This part carries a rotor motor on the arm of a spraying drone; two per drone, 4,000 a year.

Datum: where the motor's axis crosses the axis of the arm, a 40 mm carbon tube. They stand square; x runs along the tube, z up.
- The motor's flat base sits at z = 26.5 and has M4 threads, 13 mm deep, at (±15, ±29).
- The base's bearing bore, 28 mm across, is open below. The outer ring of the bearing must not be able to drop out. The shaft's clip, 18.5 mm across, turns below the base, and the shaft ends at z = 23.5.
- From below, a cap closes round the tube. Its four M4 x 20 screws stand at (±33, ±26), with their heads seated at z = -9.

The rotor lifts with up to 230 N, and the motor's peak torque is 16 N m. Wet, with fertiliser. The motor must come off with hand tools.

The shape is a saddle with posts, needed by the thousand, so I die-cast it in A380 with one pull along the motor's axis. The holes are cored; only the clamp threads are cut. E-coat protects it.

The saddle is half a sleeve, 84 mm long with a 3 mm wall. It ends 0.5 mm above the tube's axis, so the screws close on the tube and not on metal. Four ears reach z = 11, which gives the M4 x 20 screws 10.5 mm of thread. The lift pulls each with 230 / 4 = 58 N.

Four posts rise to the motor. Their screws come from below through 8.4 mm counterbores, outside the tube, and seat at z = 16.5 with 10 mm of metal above.

Two cross walls join the posts. At the top they start 12.2 mm from the axis: under the bearing's 14 mm outer radius, which keeps it in, but clear of the clip. The sleeve's crown at z = 23 just clears the shaft.

CAD program (CadQuery, mm):

```python
"""Centre motor mount."""

import cadquery as cq

TUBE_D = 40
SPLIT = 0.5
MOUNT_L, MOUNT_TOP, MOUNT_EAR, CLAMP_BOLTS = 84, 26.5, 9, (33, 26)
MOTOR_SCREWS = (15, 29)
MOTOR_SCREW_SEAT = 16.5


def four(x, y): return [(x, y), (-x, y), (-x, -y), (x, -y)]


def level(z): return cq.Workplane("XY", origin=(0, 0, z))


def half_shell(x0, x1, r=23):
    """The sleeve round the tube, as a full turn."""
    profile = [(x0, 0), (x0, r - 4), (x0 + 0.6, r - 0.6), (x0 + 2, r)]
    profile += [(x1 - 2, r), (x1 - 0.6, r - 0.6), (x1, r - 4), (x1, 0)]
    return cq.Workplane("XY").polyline(profile).close().revolve(360, (0, 0, 0), (1, 0, 0))


def clamp_ears(top):
    x, y = CLAMP_BOLTS
    ears = (
        cq.Sketch()
        .push(four(x, y * (0.72 + 1.17) / 2))
        .rect(8.8, y * (1.17 - 0.72))
        .reset()
        .vertices()
        .fillet(1.6)
    )
    return level(-3).placeSketch(ears).extrude(top + 3, taper=1.5)


def make_motor_mount():
    """Drawn square to the motor."""
    w = MOTOR_SCREWS[1]
    screws = four(*MOTOR_SCREWS)
    inner, outer = 11.6, MOTOR_SCREWS[0] + 1.6

    mount = level(-2).pushPoints(screws).circle(12.6 / 2).extrude(MOUNT_TOP + 2, taper=1.2)
    for s in (-1, 1):
        cheek = level(-2).center(s * (inner + outer) / 2, 0).rect(outer - inner, 2 * w)
        mount = mount.union(cheek.extrude(MOUNT_TOP + 2, taper=1.2))  # also shuts the bearings in
        rib = level(10).center(0, s * (14 + 17.6) / 2).rect(56, 17.6 - 14)
        mount = mount.union(rib.extrude(MOUNT_TOP - 10, taper=1.5))
    mount = mount.union(clamp_ears(MOUNT_EAR + 2))
    mount = mount.union(half_shell(-MOUNT_L / 2, MOUNT_L / 2))

    # the split plane and the tube's seat
    mount = mount.cut(level(SPLIT).rect(200, 200).extrude(-100))
    mount = mount.cut(cq.Workplane("YZ").circle(TUBE_D / 2).extrude(100, both=True))

    # motor screws, with their heads seated from below
    mount = mount.cut(
        level(-2).pushPoints(screws).circle(8.4 / 2).extrude(MOTOR_SCREW_SEAT + 2, taper=1.5)
    )
    mount = mount.cut(
        level(MOTOR_SCREW_SEAT - 1)
        .pushPoints(screws)
        .circle(4.9 / 2)
        .extrude(MOUNT_TOP - MOTOR_SCREW_SEAT + 1, taper=1.5)
    )

    # clamp bolts
    return mount.cut(level(-3).pushPoints(four(*CLAMP_BOLTS)).circle(4 / 2).extrude(MOUNT_EAR + 6))


result = make_motor_mount()
```
